The rear hood of a wafer dryer has removable covers, but its lowest strip stays on the machine, round the drain and the supply tubes. It also ties the hood's two sides together at the foot. This strip is what we need.

Heights are from the ground, widths from the middle, right positive as seen from the front, depths from the machine's front face.

- Hood sides, polypropylene: from 222.3 to 235 mm out, rear edges 775.65 mm deep, lower ends 60 mm up.
- The first cover begins 290.75 mm up; its outer face is 780 mm deep.
- A steel panel, 1 mm in front of the hood's inner face, carries four tube unions at 85 and 155, 165 and 235 mm up, with hexagons 27 mm across flats. A 42.2 mm drain pipe comes out at 13, 182 mm up, and falls rearward by 10 degrees.

The hood is pushed on from behind over all of these. No load but handling; drops of dilute acid. 150 a year.

Five separate holes would have to meet five pipes at once, and the sloping drain would jam in a close one. A single window of 230 x 125 mm, with 10 mm corners, slides over everything. It leaves 27 mm beside the drain and at least 24 mm beside the outer unions. The steel panel just behind it closes most of the view inside.

The strip is routed from 6.35 mm polypropylene, which resists the acid and welds to the hood's sides. It is 470 mm wide, flush with them, and runs from 60 to 289.25 mm, so the seam under the first cover is 1.5 mm.

Along both sides the inner face is cut back by 2 mm. The thicker middle drops between the hood's sides with 0.3 mm of play each way, and so sets their spacing for the weld. It also brings the outer face to 780 mm, level with the cover.

The part in CadQuery (millimetres):

```python
"""Hood back. It stays on the machine, with the drain and the supply tubes in its window.

x is to the right as seen from the machine's front, y up from the ground;
z = 0 is the outer face, 780 mm deep, and z runs forward.
"""

import cadquery as cq

WALL, PANEL, THIN = 12.7, 19.05, 6.35  # polypropylene sheet
WIDTH, SKIRT = 470, 60
INNER = WIDTH / 2 - WALL
SEAM = 1.5
DADO_PLAY = 0.3
FLOOR_Z = 106
FLOOR_TOP = FLOOR_Z + PANEL
HOOD_REBATE = 2  # in the inner face, for the hood's sides
COVER_SEAMS = (290, 1540)

bottom, top = SKIRT, COVER_SEAMS[0] - SEAM / 2


def sheet(width, thickness):
    return cq.Workplane("XY", origin=(0, bottom, 0)).box(
        width, top - bottom, thickness, centered=(True, False, False)
    )


window = (
    cq.Workplane("XY", origin=(80, FLOOR_TOP + 75, 0))
    .rect(230, 125)
    .extrude(THIN)
    .edges("|Z")
    .fillet(10)
)

result = (
    sheet(WIDTH, THIN - HOOD_REBATE)
    .union(sheet(2 * (INNER - DADO_PLAY), THIN))
    .cut(window)
)
```
